Guided vehicles run on this part, day in, day out, on dusty concrete with joints and thresholds. It goes round a steel rim 128 mm across and 52 mm wide. The rim's outside may be machined to suit you, up to 2 mm deep. The rolling diameter must be 150 mm, since speed and odometry are based on it.

Each wheel carries about 930 N, and 2,400 N in a shock. It drives or brakes with up to 707 N at the tread. When the vehicle turns on the spot, the tread scrubs sideways, with up to 0.6 of the load. The tyre must not creep round the rim or walk off it, and it should roll easily. A worn tyre is replaced together with its rim. The frame is 9 mm from the tyre's inner side. We make 1,000 wheels a year.

Easy rolling and little wear under load call for a hard, thin tread. I take cast polyurethane rubber of 93 Shore A, 11 mm thick, over the rim's full 52 mm. It is cured round the primed rim in a mould; the tread is then turned, so the 150 mm is true to the rim.

The bond alone carries the drive easily: 707 x 75 / 64 = 830 N at the rim, over pi x 128 x 52 mm², is 0.04 MPa. Scrubbing is the greater danger, because it works at the edges of the bond. Four ribs inside the tyre, 4 mm wide and 1.5 mm deep, therefore key into grooves of the rim at 11 mm pitch. If the bond let go, 1,440 N sideways would press on the ribs' flanks with about 0.6 MPa.

The tread's edges are rounded to 4 mm, so that they do not tear when the wheel scrubs across a joint.

The part in OpenSCAD (millimetres):

```openscad
// Tyre.

$fn = 180;

WHEEL_D = 150;
TREAD_W = 52;
TREAD_R = 4;
RIM_D = 128;
// the tyre's ribs key into grooves of the rim
RIB_D = 125;
RIB_W = 4;
RIB_PITCH = 11;
RIB_N = 4;

eps = 0.01;

// The half section of a plain ring, ready to revolve about z.
module ring(bore, outside, low, high) {
    translate([bore / 2, low])
        square([(outside - bore) / 2, high - low]);
}

RIBS = [for (k = [0 : RIB_N - 1]) RIB_PITCH * (k - (RIB_N - 1) / 2)]; // from the middle of the tread

module tyre() {
    rotate_extrude() {
        difference() {
            offset(r = TREAD_R) offset(delta = -TREAD_R)
                ring(0, WHEEL_D, -TREAD_W / 2, TREAD_W / 2);
            translate([-eps, -TREAD_W / 2 - eps])
                square([RIM_D / 2 + eps, TREAD_W + 2 * eps]);
        }
        for (z = RIBS)
            ring(RIB_D, RIM_D + 2 * eps, z - RIB_W / 2, z + RIB_W / 2);
    }
}

tyre();
```
